A lift-off cage is held to the neck of a brass drum by three M2 × 4 screws, and each needs a fixed thread behind the drum's wall. Measured as radius from the drum's axis, the wall runs from 61.5 to 62 mm and has a 3.6 mm hole; the cage's band slides over it at 62.2 mm, and the screw's head seats at 62.7 mm. Inside, keep clear of radius 57 mm. From 2 mm above the hole's centre the wall bends inward, with an inside radius of 1.2 mm. When the piece is lifted by its top, each screw carries about 4 N across its axis. The wall can be heated, as it is gilded later. We need 450 a year.

The wall is 0.5 mm thick and an M2 thread has a pitch of 0.4 mm, so a thread cut in the wall would have little more than one turn. The nut gives the screw 3 mm.

It is turned from C360 brass, which cuts and taps cleanly and takes solder. One set-up does it all: a 5 mm body, a 3.55 mm spigot 0.7 mm long, and an M2 thread right through. The spigot centres the nut in the 3.6 mm hole with a solder gap. The wider body leaves a shoulder 0.7 mm wide behind the wall for the joint.

Seated with its spigot's face at radius 62.05 mm, it stays 0.15 mm clear of the sliding band. Its back is then at 59.05 mm, and the top of its shoulder clears the wall's bend by 0.04 mm. The screw's tip reaches 58.7 mm, so the whole thread is used and nothing comes near the 57 mm limit.

CAD program (build123d, mm):

```python
"""Neck nut. z = 0 is the spigot's face, at radius 62.05 mm from the drum's axis; +z points outward."""

import math
from build123d import *

SOLDER_GAP = 0.05
LEAD_IN = 0.2


def path(points, close=False):
    """A line through (x, y), or (x, y, radius) where the corner is rounded."""
    spots, count, stops = [Vector(p[0], p[1]) for p in points], len(points), []
    for k, point in enumerate(points):
        here = spots[k]
        if len(point) < 3:
            stops.append((here,))
            continue
        back, on = (spots[k - 1] - here).normalized(), (spots[(k + 1) % count] - here).normalized()
        half = math.acos(back.dot(on)) / 2
        reach, sag = point[2] / math.tan(half), point[2] / math.sin(half) - point[2]
        stops.append((here + back * reach, here + (back + on).normalized() * sag, here + on * reach))
    edges = []
    for k, stop in enumerate(stops):
        if len(stop) == 3:
            edges.append(Edge.make_three_point_arc(*stop))
        if (close or k < count - 1) and (stops[(k + 1) % count][0] - stop[-1]).length > 1e-6:
            edges.append(Edge.make_line(stop[-1], stops[(k + 1) % count][0]))
    return Wire(edges)


def outline(points, plane=Plane.XY):
    """The face inside such a line, looking the way of the plane."""
    face = Face(path(points, close=True))
    return plane * (face if face.normal_at().Z > 0 else -face)


def half_section(*points):
    """(radius, height) points of a piece that is turned about z."""
    return outline(points, Plane.XZ)


def steps(*lengths, lead=LEAD_IN):
    """The half section of a shaft: its lowest z, then (diameter, top z) for each step. Both ends are chamfered."""
    z, points = lengths[0], []
    for diameter, top in lengths[1:]:
        points += [(diameter / 2, z), (diameter / 2, top)]
        z = top
    (low_r, low), (high_r, high) = points[0], points[-1]
    return half_section((0, low), (low_r - lead, low), (low_r, low + lead), *points[1:-1], (high_r, high - lead), (high_r - lead, high), (0, high))


with BuildPart() as nut:
    revolve(steps(-3, (5, -0.7), (3.6 - SOLDER_GAP, 0)))
    Hole(1)

result = nut.part
```
